Where a screwdriver bit enters a vacuum nose block, it has to be guided and sealed. The bit is 4 mm across, turns at up to 1,000 rpm and slides 60 mm for every screw, dry. The block's top is 18 mm wide and has a 9 mm bore, 9 mm deep, with a flared mouth, and two M2.5 threads lengthwise, 8 mm either side of the bore's axis. The driver is mounted separately, so the bit may stand up to 0.1 mm off the bore's axis and mustn't be forced sideways. The driver's chuck comes down to 15 mm above the block. Inside the block is a vacuum of about 0.6 bar, and a small leak along the bit is acceptable. One per tool, 1,000 tools a year.

A fixed bush would rub whenever driver and bore disagree, so this one finds its own centre before it is screwed down.

It is turned from acetal, which runs dry on steel; at 1,000 rpm the bit's surface moves only 0.2 m/s. The bore is 4.1 mm, so the leak is a 0.05 mm gap. The shank is 8.7 mm across and 8 mm long and floats 0.15 mm each way in the 9 mm bore, more than the 0.1 mm asked. The 2.9 mm screw holes allow 0.2 mm, so they don't limit it.

A groove 2 mm wide, turned down to 6.6 mm, takes an O-ring with 1.5 mm cord. It is squeezed from 1.5 to 1.2 mm, which seals the shank and holds the bush while the bit centres it.

The flange is 22 mm across and 4 mm thick, milled to 18 mm to match the block. With the screw heads it stays well under the chuck.

CAD program (build123d, mm):

```python
"""Bit bush. Floats on the O-ring that seals it until the bit has centred it; only then are its screws put in."""

import math
from dataclasses import dataclass
from build123d import *

PITCH = {2.5: 0.45, 3: 0.5, 4: 0.7, 5: 0.8, 6: 1, 8: 1.25}
CLEARANCE = {2.5: 2.9, 3: 3.4, 4: 4.5, 5: 5.5, 6: 6.6, 8: 9}
HEAD = {2.5: 4.5, 3: 5.5, 4: 7, 5: 8.5, 6: 10, 8: 13}
DRILL_POINT = 140
LEAD_IN = 0.4


def tan(angle):
    return math.tan(math.radians(angle))


RAIL_LENGTH = 280
NOSE_WIDTH = 18
BIT_D = 4
NOZZLE_D = 9
NOSE_FLANGE = 22
NOSE_THREAD = 2.5
BUSH_FLANGE = 4
BUSH_SHANK = 8
BUSH_FLOAT = 0.15
BUSH_SEAL = 6.5
BUSH_GROOVE = 2
BUSH_SEAL_Z = -4


def grid_of(xs, ys):
    return [(x, y) for x in xs for y in ys]


def above(z):
    return Plane.XY.offset(z)


@dataclass
class Holes:
    """Like holes in one face, whose normal points out of the metal. kind: drill, tap, ream or flat (a flat floor)."""
    face: Plane
    spots: list
    d: float
    depth: float
    kind: str = "drill"
    through: bool = False
    counterbore: tuple = None
    countersink: float = 0
    fine: float = 0

    def __post_init__(self):
        self.pitch = (self.fine or PITCH[self.d]) if self.kind == "tap" else 0
        self.core = round(self.d - 0.2, 1) if self.kind == "ream" else round(self.d - self.pitch, 2)
        self.drilled = self.depth + (0 if self.through else {"tap": 1.6 * self.pitch, "ream": 0.6}.get(self.kind, 0))
        self.point = 0 if self.kind == "flat" else self.core / 2 / tan(DRILL_POINT / 2)
        self.mouths = [self.face.from_local_coords(spot) for spot in self.spots]


def cleared(face, spots, thread, length, sunk=0, edge=0):
    """edge: the chamfer at the counterbore's mouth."""
    wide = HEAD[thread] + 0.5
    return Holes(face, spots, CLEARANCE[thread], length, through=True, counterbore=(wide, sunk) if sunk else None, countersink=edge and wide + 2 * edge)


def half_section(points):
    """A sketch in XZ through (radius, z); a third number is the radius of the arc that ends there, positive if clockwise."""
    with BuildSketch(Plane.XZ) as sketch:
        with BuildLine():
            for a, b in zip(points, points[1:] + points[:1]):
                if len(b) == 3:
                    RadiusArc(a[:2], b[:2], b[2])
                elif math.dist(a[:2], b) > 1e-6:
                    Line(a[:2], b)
        make_face()
    return sketch.sketch


def steps(z, *lands):
    """Corners of a stepped round face that starts at z; each land is (diameter, the z where it ends)."""
    corners = []
    for d, end in lands:
        corners += [(d / 2, z), (d / 2, end)]
        z = end
    return corners


def contour(outside, inside, lead_in=LEAD_IN):
    """The half section of a round piece, with a lead-in on each square outer corner."""
    corners, result = outside + inside[::-1], []
    for a, b, c in zip(corners[-1:] + corners, corners, corners[1:] + corners[:1]):
        u, v = Vector(*b[:2]) - Vector(*a[:2]), Vector(*c[:2]) - Vector(*b[:2])
        size = min(lead_in, round(0.4 * u.length, 1), round(0.4 * v.length, 1))
        if size > 0.1 and b[0] > 0 and u.cross(v).Z > 0 and abs(u.dot(v)) < 1e-6:
            result += [tuple(Vector(*b) + way.normalized() * size)[:2] for way in (-u, v)]
        else:
            result.append(b)
    return result


def ring_section(outside, bore, z0, z1, lead_in=0.3):
    return half_section(contour(steps(z0, (outside, z1)), steps(z0, (bore, z1)), lead_in))


def hole_shape(holes):
    side = [(holes.d / 2, 0)]
    if holes.counterbore:
        side = steps(0, (holes.counterbore[0], -holes.counterbore[1])) + [(holes.d / 2, -holes.counterbore[1])]
    if holes.countersink:
        mouth = side[0][0]
        side[:1] = [(holes.countersink / 2, 0), (mouth, mouth - holes.countersink / 2)]
    side.append((holes.d / 2, -holes.depth))
    if holes.drilled > holes.depth:
        side += steps(-holes.depth, (holes.core, -holes.drilled))
    with BuildPart() as hole:
        revolve(half_section([(0, 0), *side, (0, -holes.drilled - (0 if holes.through else holes.point))]), Axis.Z)
    return hole.part


def drill(groups):
    """Cuts the holes into the part that is being built."""
    for holes in groups:
        shape = hole_shape(holes)
        add([holes.face.location * Pos(*spot) * shape for spot in holes.spots], mode=Mode.SUBTRACT)


NOSE_SCREWS = grid_of((-8, 8), [0])
BUSH_HOLES = [cleared(above(BUSH_FLANGE), NOSE_SCREWS, NOSE_THREAD, BUSH_FLANGE)]


def bit_bush_section():
    return contour(steps(-BUSH_SHANK, (NOZZLE_D - 2 * BUSH_FLOAT, 0), (NOSE_FLANGE, BUSH_FLANGE)), steps(-BUSH_SHANK, (BIT_D + 0.1, BUSH_FLANGE)))


with BuildPart() as bush:
    revolve(half_section(bit_bush_section()), Axis.Z)
    revolve(ring_section(NOZZLE_D, BUSH_SEAL + 0.1, BUSH_SEAL_Z - BUSH_GROOVE / 2, BUSH_SEAL_Z + BUSH_GROOVE / 2, 0), Axis.Z, mode=Mode.SUBTRACT)
    Box(2 * NOSE_FLANGE, NOSE_WIDTH, RAIL_LENGTH, mode=Mode.INTERSECT)
    drill(BUSH_HOLES)

result = bush.part
```
